On a swivelling plate handler, a blade draws a microplate back over a table. Your part keeps the plate in line as it arrives and while the handler turns. The origin is the swivel axis at the table's underside; x points the way the blade goes out.

- The plate is 85.48 mm wide, up to 350 g, with its underside at 18 mm. It arrives from guides 86.4 mm apart.
- The blade reaches 28 mm to each side, its tail to +37 mm; the table lies from -25 to +19 mm.
- Your part is clamped between the table and a 36 mm hub below it, by six M3 screws on a 28 mm circle, the first at 30 degrees from x.
- It also carries an optical sensor, 14.5 x 10 x 3.5 mm with two M2 screws 10 mm apart, which must see the plate's underside from 2 to 25 mm away, and a clip with an M4 screw for three cables.

Below the table, x is free from -31 to +37 mm. Ethanol may drip on it. 150 a year.

A channel does all of this in one piece: its floor is clamped under the table and its two walls hold the plate. I fold it from 1.5 mm stainless 304, which needs no coating that would rub off on the plates.

The walls are 86.4 mm apart inside, the same as where the plate comes from, so it has 0.46 mm a side. They are 60 mm long and end 12.5 mm above the plate's underside, enough to hold its skirt.

At the front, each wall's upper part turns out by 20 degrees over 10 mm. That widens the mouth by 3.4 mm a side and catches a plate that arrives askew.

The sensor's two M2 threads are in the floor, 35.5 mm off centre, between the blade's edge and the wall. From there it looks up at the plate over 14.5 mm. The cable clip has a 4.5 mm hole in the opposite wall.

CAD program (OpenSCAD, mm):

```openscad
// Plate guide. z = 0 is the floor's underside, 1.5 mm below the table's underside.

$fn = 96;

SHEET = 1.5;  // thickness and inside bend radius
BEND = 2 * SHEET;
NEST_W = 86.4;
EYE_PITCH = 10;
HUB_SCREW_COUNT = 6;
HUB_SCREW_CIRCLE = 28;
GUIDE_W = NEST_W;
GUIDE_L = 60;
GUIDE_H = 32;
GUIDE_R = 8;
FLARE_L = 10;
FLARE_ANGLE = 20;
FLARE_Z = 14;
GUIDE_CLIP = [-1, 9];
GUIDE_EYE = [0, -35.5];
CLEAR_3 = 3.4;
CLEAR_4 = 4.5;
eps = 0.01;

w = GUIDE_W / 2 + SHEET;
knee = [GUIDE_L / 2 + BEND, GUIDE_W / 2];

function polar(r, angle) = r * [cos(angle), sin(angle)];
function way(a, b) = (b - a) / norm(b - a);
function left(v) = [-v.y, v.x];

// One face of a sheet with left-hand bends, r is its bend radius
function face(points, r, steps = 24) =
    let (n = len(points) - 1)
    [
        points[0] + (BEND - r) * left(way(points[0], points[1])),
        for (i = [1 : n - 1])
            let (
                u = way(points[i - 1], points[i]),
                v = way(points[i], points[i + 1]),
                centre = points[i] + BEND * left(u + v) / (1 + u * v),
                start = atan2(u.y, u.x) - 90,
                turn = acos(u * v)
            )
            for (k = [0 : steps]) centre + polar(r, start + turn * k / steps),
        points[n] + (BEND - r) * left(way(points[n - 1], points[n]))
    ];

// Sheet that lies left of the points, with bends of inside radius SHEET
module folded(points, length) {
    outside = face(points, BEND);
    inside = face(points, BEND - SHEET);
    linear_extrude(length)
        polygon(concat(outside, [for (i = [len(inside) - 1 : -1 : 0]) inside[i]]));
}

// Hole down through the floor
module drill(point, d) {
    translate([point.x, point.y, -eps])
        cylinder(d = d, h = SHEET + 2 * eps);
}

module channel() {
    difference() {
        translate([-GUIDE_L / 2, 0, 0])
            rotate([90, 0, 90])
                folded([[-w, GUIDE_H], [-w, 0], [w, 0], [w, GUIDE_H]], GUIDE_L);

        // round the upper rear corners of both walls
        rotate([90, 0, 0])
            linear_extrude(2 * w + 2, center = true)
                translate([-GUIDE_L / 2 + GUIDE_R, GUIDE_H - GUIDE_R])
                    difference() {
                        translate([-GUIDE_R - eps, 0])
                            square(GUIDE_R + eps);
                        circle(GUIDE_R);
                    }
    }
}

module flare() {
    translate([0, 0, FLARE_Z])
        folded([[0, knee.y], knee, knee + polar(FLARE_L, FLARE_ANGLE)], GUIDE_H - FLARE_Z);
}

difference() {
    union() {
        channel();
        flare();
        mirror([0, 1, 0]) flare();
    }

    for (k = [0 : HUB_SCREW_COUNT - 1])
        drill(polar(HUB_SCREW_CIRCLE / 2, 30 + k * 360 / HUB_SCREW_COUNT), CLEAR_3);

    for (k = [-1, 1])
        drill(GUIDE_EYE + [k * EYE_PITCH / 2, 0], 2);  // tapped M2

    translate([GUIDE_CLIP[0], w + eps, GUIDE_CLIP[1]])
        rotate([90, 0, 0])
            cylinder(d = CLEAR_4, h = SHEET + 2 * eps);
}
```
